The plate in question holds a lift's reducer on top of an L-shaped stand, with the driving pinion hanging below. Datum is the reducer's shaft axis.

The stand takes M8 screws at (55, 32), (55, −59) and (−6, −59), and 6 mm pins, a round one at (55, 14) and a diamond one at (12, −59). Its legs are 18 mm wide: from their outer corner at (64, −68) one runs to y 42, the other to x −16. The reducer is 90 mm square, with a 55 mm spigot 5 mm high and four M6 threads on a ±35 square. Its shaft seats the pinion 17 mm below the reducer's face, and the pinion's top must run 7 mm below the stand's top. The pinion is 85 mm across and drives a gear whose axis stands 240 mm from its own.

A wall stands at x 71 and a moving column at y 51. The reducer gives 71 Nm at most. That puts 1.9 kN on the pinion's teeth, 27 mm below the reducer's face. We need 300 a year.

Pinion and stand fix the thickness: 17 less 7 leaves 10 mm. I cut the plate from S235 by laser, then bore the spigot's seat and drill the holes together with it. In the same clamping the two pin holes are reamed to 6 H7, since a drilled hole would leave the pins play; the diamond pin allows for scatter in their spacing. The distance between the gears depends on how the seat lies to the two pin holes, and a laser-cut hole alone would not hold that.

The tooth force acts 22 mm below the plate's middle and bends it with 42 Nm. Across the bore, 59 mm of width remain, or 980 mm³, so the stress is about 43 MPa.

The outline covers the reducer's square and the stand's two legs, and keeps 4 mm from wall and column. The M6 screws are countersunk underneath, which keeps the 7 mm above the pinion free. The corners are rounded at 8 mm.

The part in FreeCAD (millimetres):

```python
"""Motor plate."""

import FreeCAD as App
import Part
from FreeCAD import Vector

LIFT_BOX = (90, 80, 105, 55, 5, 35, 6)
MOTOR_PLATE_T = 10
STAND_SCREWS, STAND_DOWELS = [(55, 32), (55, -59), (-6, -59)], [(55, 14), (12, -59)]
CLEAR = {3: 3.4, 4: 4.5, 5: 5.5, 6: 6.6, 8: 9, 10: 11}
SUNK = 2.24  # ISO 10642: the head is so many diameters across
DOWEL = 6


def square_of(half):
    return [(sx * half, sy * half) for sx in (1, -1) for sy in (1, -1)]


def bore(part, places, d, depth, lead_in=0):
    """Round holes under the places, with a chamfer at the mouth if asked."""
    for x, y in places:
        part = part.cut(Part.makeCylinder(d / 2, depth, Vector(x, y, 0)))
        if lead_in:
            part = part.cut(Part.makeCone(d / 2 + lead_in, d / 2, lead_in, Vector(x, y, 0)))
    return part


def countersunk(part, places, m, depth):
    return bore(part, places, CLEAR[m], depth, (SUNK * m - CLEAR[m]) / 2)


def outline(points):
    corners = [Vector(x, y, 0) for x, y in points]
    return Part.Face(Part.makePolygon(corners + corners[:1]))


part = outline([(-20, -71), (67, -71), (67, 47), (-47, 47), (-47, -47)]).extrude(Vector(0, 0, MOTOR_PLATE_T))
upright = [e for e in part.Edges if abs(e.CenterOfMass.z - MOTOR_PLATE_T / 2) < 1e-6]
part = part.makeFillet(8, upright)
part = bore(part, [(0, 0)], LIFT_BOX[3], MOTOR_PLATE_T)
part = countersunk(part, square_of(LIFT_BOX[5]), 6, MOTOR_PLATE_T)
part = bore(part, STAND_SCREWS, CLEAR[8], MOTOR_PLATE_T)
part = bore(part, STAND_DOWELS, DOWEL, MOTOR_PLATE_T)

result = part.removeSplitter()
Part.show(result)
```
